Needed: the visible front half of the casing round a robot's steel column. Heights are from the floor; depths are from the column's front face.

- Column: 60 mm wide, flat in front, with M5 threads at 19 mm either side of the middle, at heights 524 and 823 mm.
- Two screen brackets are screwed to these threads from the front, over the cover.
- Screen cables leave the column by a 28 mm hole at height 758 mm; one rubber edging lines column and cover.
- The rear half is 88 mm wide and ends 10.2 mm behind the column's front face.
- Below is a tray floor with its top at 395 mm; above is the head's neck, also 88 mm wide, from 1,035 mm.
- The leaning screen comes within 8.5 mm of the column's face at the neck's lower end.
- It is wiped daily and knocked by trays. 1,000 a year.

With the screen only 8.5 mm away at the top, the cover has to be thin and lie flat on the column. A channel of 1.5 mm aluminium does both. It is laser-cut, bent twice to a 2.5 mm inside radius and powder coated.

It is 88 mm wide, to line up with the rear half and the neck. The sides run back to 9.8 mm behind the column's face, which leaves a 0.4 mm seam. The height is 639.2 mm, with 0.3 mm free above the tray floor and 0.5 mm below the neck, so the coated edges do not rub.

It needs no screws of its own. Four 5.5 mm holes let the brackets' M5 screws through, and the brackets clamp the sheet to the column. The cable hole is 28 mm like the column's, so the edging sits in both.

The part in FreeCAD (millimetres):

```python
"""Column front cover. z is the height from the floor; the column's front face lies at y = -128, and -y points to the front."""

import math
import FreeCAD as App
import Part
from FreeCAD import Vector

SIDES = (-1, 1)
FORE = Vector(0, -1, 0)
CLEAR = {2: 2.4, 3: 3.4, 4: 4.5, 5: 5.5, 6: 6.6, 8: 9, 10: 11}  # ISO 273 medium
BOX_TOP = 389
COLUMN_Y, SEAM_Y, NECK_W, NECK_Z = -108, -118, 88, 1035
TUBE_D = 40
TUBE_FRONT = COLUMN_Y - TUBE_D / 2
RIVET_NUT_X = 19
OUTLET_D = 28
OUTLET_Z = 758
SLEEVE_T = 1.5
LEG_T = 3
FLOOR_T = 3
SCREEN_T = 28
SCREEN_LEAN = 5
SCREEN_Z = 413
VESA_VS = (150, 450)


def sin(a): return math.sin(math.radians(a))


def cos(a): return math.cos(math.radians(a))


def rounded_block(x, front, back, z0, z1, r):
    """A block from -x to x, with its two upright front edges rounded to r."""
    block = Part.makeBox(2 * x, back - front, z1 - z0, Vector(-x, front, z0))
    corners = [e for e in block.Edges
               if abs(e.CenterOfMass.y - front) < 1e-3 and abs(abs(e.CenterOfMass.x) - x) < 1e-3]
    return block.makeFillet(r, corners)


def drill(shape, spots, way, d, depth):
    """Holes that run along way from spots."""
    back = way * -0.01
    return shape.cut([Part.makeCylinder(d / 2, depth + 0.02, p + back, way) for p in spots])


def screen_back(v):
    """The height of the screen's back at v along the screen."""
    return SCREEN_Z + v * cos(SCREEN_LEAN) - SCREEN_T * sin(SCREEN_LEAN)


BRACKET_DROP = 36
BRACKET_SCREWS = [(s * RIVET_NUT_X, round(screen_back(v)) - BRACKET_DROP) for v in VESA_VS for s in SIDES]
SLEEVE_Z = BOX_TOP + LEG_T + FLOOR_T + 0.3


def on_face(spots, y):
    return [Vector(x, y, h) for x, h in spots]


face = TUBE_FRONT
r = 2.5
holes = [(BRACKET_SCREWS, CLEAR[5]), ([(0, OUTLET_Z)], OUTLET_D)]

x, edge, top = NECK_W / 2, SEAM_Y - 0.2, NECK_Z - 0.5
outside = rounded_block(x, face - SLEEVE_T, edge, SLEEVE_Z, top, r + SLEEVE_T)
inside = rounded_block(x - SLEEVE_T, face, edge + 1, SLEEVE_Z - 1, top + 1, r)
cover = outside.cut(inside)
for spots, d in holes:
    cover = drill(cover, on_face(spots, face), FORE, d, SLEEVE_T)

result = cover.removeSplitter()
Part.show(result)
```
